This is the front half of a weatherproof shell round a tilting camera head. From the middle of the tilt axis, with x along it, y to the rear and z up, the rear half meets it at y = 0, with a rebate 4 mm deep, 1 mm inside the skin, and a 1.5 mm foam seal in it. The frame inside offers M3 nuts at x = ±78, y = −20, z = ±37. Pivot flanges 40 mm across come out on the axis; each carries a 1.5 mm O-ring on a 38.2 mm step, which the two halves must squeeze by a fifth.

A zoom lens ends at y = −58 on x, z = (−24, 6), behind a window 34 mm across and 2 mm thick. A separate liner for two more lenses has barrels of 49.4 mm at (44, 18) and 47.4 mm at (44, −36), joined by a neck. Fork arms stand at x = ±83.5, and a bridge limits the radius to 100 mm. A fixed 3 mm pin at y, z = (13, 58), its end at x = 81, must stop the head about 25° up. Rain, smoke; 200 a year.

The shell needs a tight skin, a clean sealing edge and an accurate window seat. I mould it in PC-ABS, which is tough; 200 a year is few for a tool, but the sealing surfaces justify it.

The outside is a drum of 97 mm radius that slopes to 71 mm at the sides, 3 mm clear of the fork arms. Walls are 2.5 mm; the sides grow from 2.2 mm at the parting to 2.9 mm, which gives their inner faces 0.55° of draft. Inside corners have 2 mm fillets, or 1.3 mm round the zoom window's funnel. A lip 3 mm long, set in by 1.2 mm, enters the rebate and presses the foam.

The zoom window sits in a funnel that widens from 31 to 51 mm, so the wall stays out of the picture. The liner's opening is 0.1 mm clear round the upper barrel, which locates it, and 0.3 mm elsewhere for glue.

A 5 mm stud on the side at x = 80.5 meets the stop pin. The stud and the four screw holes lie across the mould's pull and need side cores. The flat outer sides have no draft, so these cores must form them whole.

CAD program (build123d, mm):

```python
"""Head front."""

import math
from functools import cache
from build123d import *

TILT_UP, TILT_DOWN = 25, 90
CLEAR = {3: 3.4, 4: 4.5}
HEAD_R, HEAD_FLAT, HEAD_X, HEAD_RIM, HEAD_T = 97, 51, 80.5, 71, 2.5
HEAD_SIDE_T, HEAD_DRAFT, HEAD_LIP = 2.2, 0.55, (1.2, 3)  # the lip's inset and length
SHELL_FILLET, FUNNEL_FILLET = 2, 1.3  # inside the head's shells where walls meet, and at the root of the zoom camera's funnel
ZOOM_AT, THERMAL_AT, RANGER_AT = (-24, 6), (44, 18), (44, -36)
ZOOM_D, THERMAL_D, RANGER_D, NECK_W, WINDOW_Y = 51, 47, 45, 16, -62
WINDOW_D, WINDOW_T, BAFFLE_T = 34, 2, 1.2
BAFFLE_GAPS = (0.1, 0.3)  # round the thermal barrel, which locates the baffle, and round the rest; black epoxy fills and seals both
SHELL_SCREWS = [(y, z) for y in (-20, 20) for z in (-37, 37)]  # of both halves; reached past the fork arms with the arms' covers off and the head looking down
TRUNNION_D = 40
YOKE_STOP = (13, 58)
UP = (Align.CENTER, Align.CENTER, Align.MIN)
DOWN = (Align.CENTER, Align.CENTER, Align.MAX)
CUT = Mode.SUBTRACT


def polar(r, angle):
    return r * math.cos(math.radians(angle)), r * math.sin(math.radians(angle))


def rounded(corners):
    """A face through corners (x, y) or (x, y, radius)."""
    points, turns, edges = [Vector(c[:2]) for c in corners], [], []
    for k, (p, corner) in enumerate(zip(points, corners)):
        a, b = (points[k - 1] - p).normalized(), (points[(k + 1) % len(points)] - p).normalized()
        r, half = sum(corner[2:]), math.radians(a.get_angle(b)) / 2
        turns.append((p + a * r / math.tan(half), p + (a + b).normalized() * (r / math.sin(half) - r), p + b * r / math.tan(half)) if r else (p,))
    for before, turn in zip(turns[-1:] + turns, turns):
        if (turn[0] - before[-1]).length > 1e-6:
            edges.append(Edge.make_line(before[-1], turn[0]))
        if len(turn) > 1:
            edges.append(Edge.make_three_point_arc(*turn))
    face = Face(Wire(edges))
    return face if face.normal_at().Z > 0 else -face


def turn(outside, inside=()):
    """Revolves an outer and an inner contour (radius, z), both listed the same way along the axis."""
    inside = inside or [(0, z) for r, z, *_ in (outside[0], outside[-1]) if r]
    revolve(Plane.XZ * rounded([*outside, *reversed(inside)]), Axis.Z)


def bore(d, depth):
    Cylinder(d / 2, depth, align=DOWN, mode=CUT)


def facing(origin, normal):
    return Plane(origin, z_dir=normal).location


HEAD_FRONT = Plane.XZ  # its x and y are the turret's x and z, and it looks ahead


@cache
def head_body(inset, side=None):
    slope, x = (HEAD_R - HEAD_RIM) / (HEAD_X - HEAD_FLAT), HEAD_X - (side or inset)
    drop = inset * math.hypot(1, slope)
    half = [(HEAD_FLAT + (inset - drop) / slope, HEAD_R - inset, 14 - inset), (x, HEAD_RIM - drop + (HEAD_X - x) * slope), (x, 0)]
    with BuildPart() as body:
        revolve(Plane.XZ * rounded(half + [(-u, *rest) for u, *rest in reversed(half)]), Axis.X)
    return body.part


@cache
def head_room():
    """Inside both shells; its sides have draft from the parting, and a fillet where they meet the cones."""
    x, lean = HEAD_X - HEAD_SIDE_T, HEAD_R * math.tan(math.radians(HEAD_DRAFT))
    with BuildPart() as room:
        extrude(rounded([(x - lean, -HEAD_R), (x + lean, HEAD_R), (-x - lean, HEAD_R), (lean - x, -HEAD_R)]), HEAD_R, both=True)
        add(head_body(HEAD_T, HEAD_SIDE_T - lean), rotation=(-90, 0, 0), mode=Mode.INTERSECT)
        fillet(room.edges().filter_by(GeomType.ELLIPSE), SHELL_FILLET)
        split(bisect_by=HEAD_FRONT)
        mirror(about=HEAD_FRONT)
    return room.part


def shell_screws(way):
    """Where the screws of the front (-1) or rear (1) shell go in."""
    return [facing((s * HEAD_X, y, z), (s, 0, 0)) for s in (1, -1) for y, z in SHELL_SCREWS if y * way > 0]


def side_holes(way):
    """The trunnions' openings, the screw holes of one shell, and its tilt stop."""
    spare = 6  # degrees from the stop pin's middle at the end of the range
    angle = math.degrees(math.atan2(YOKE_STOP[1], YOKE_STOP[0])) + (TILT_UP + spare if way < 0 else -TILT_DOWN - spare)
    with Locations(facing((HEAD_X - 1, *polar(math.hypot(*YOKE_STOP), angle)), (1, 0, 0))):
        Cylinder(2.5, 3.2, align=UP)
    with Locations(*[facing((s * HEAD_X, 0, 0), (s, 0, 0)) for s in (-1, 1)]):
        bore(TRUNNION_D + 0.6, 2 * HEAD_T)
    with Locations(*shell_screws(way)):
        bore(CLEAR[3], 2 * HEAD_T)


@cache
def twin_opening(more, gaps=(0, 0)):
    """The thermal camera's and the rangefinder's openings, with the neck that joins them."""
    with BuildSketch() as opening:
        for spot, d, gap in zip((THERMAL_AT, RANGER_AT), (THERMAL_D, RANGER_D), gaps):
            with Locations(spot):
                Circle(d / 2 + more + gap)
        with Locations(THERMAL_AT):
            Rectangle(NECK_W + 2 * (more + gaps[1]), THERMAL_AT[1] - RANGER_AT[1], align=(Align.CENTER, Align.MAX))
    return opening.sketch


ZOOM_MOUTH, ZOOM_SEAT = facing((ZOOM_AT[0], 0, ZOOM_AT[1]), (0, -1, 0)), WINDOW_D / 2 + 0.2


@cache
def front_room():
    """The room behind the zoom camera's funnel, with the seat for its window."""
    depth = -WINDOW_Y
    with BuildPart() as funnel:
        turn([(ZOOM_SEAT, depth - WINDOW_T), (ZOOM_SEAT + 1.8, depth - WINDOW_T), (ZOOM_D / 2 + 2, HEAD_R), (0, HEAD_R)], [(ZOOM_SEAT, depth), (0, depth)])
    with BuildPart() as room:
        add(head_room())
        add(ZOOM_MOUTH * funnel.part, mode=CUT)
        fillet(room.edges(Select.NEW).filter_by(GeomType.BSPLINE), FUNNEL_FILLET)
    return room.part


@cache
def make_head_front():
    depth, (inset, length) = -WINDOW_Y, HEAD_LIP
    with BuildPart() as throat:
        turn([(ZOOM_SEAT - 1.7, depth - 1), (ZOOM_SEAT - 1.7, depth + 1.5), (ZOOM_D / 2, HEAD_R - 1), (ZOOM_D / 2 + 0.5, HEAD_R + 1)])
    with BuildPart() as shell:
        add(head_body(0))
        split(bisect_by=HEAD_FRONT)
        add(head_body(inset).split(HEAD_FRONT.offset(-length)))
        add(front_room(), mode=CUT)
        add(ZOOM_MOUTH * throat.part, mode=CUT)
        extrude(HEAD_FRONT.offset(depth) * twin_opening(BAFFLE_T, BAFFLE_GAPS), HEAD_R, mode=CUT)
        side_holes(-1)
    return shell.part


result = make_head_front()
```
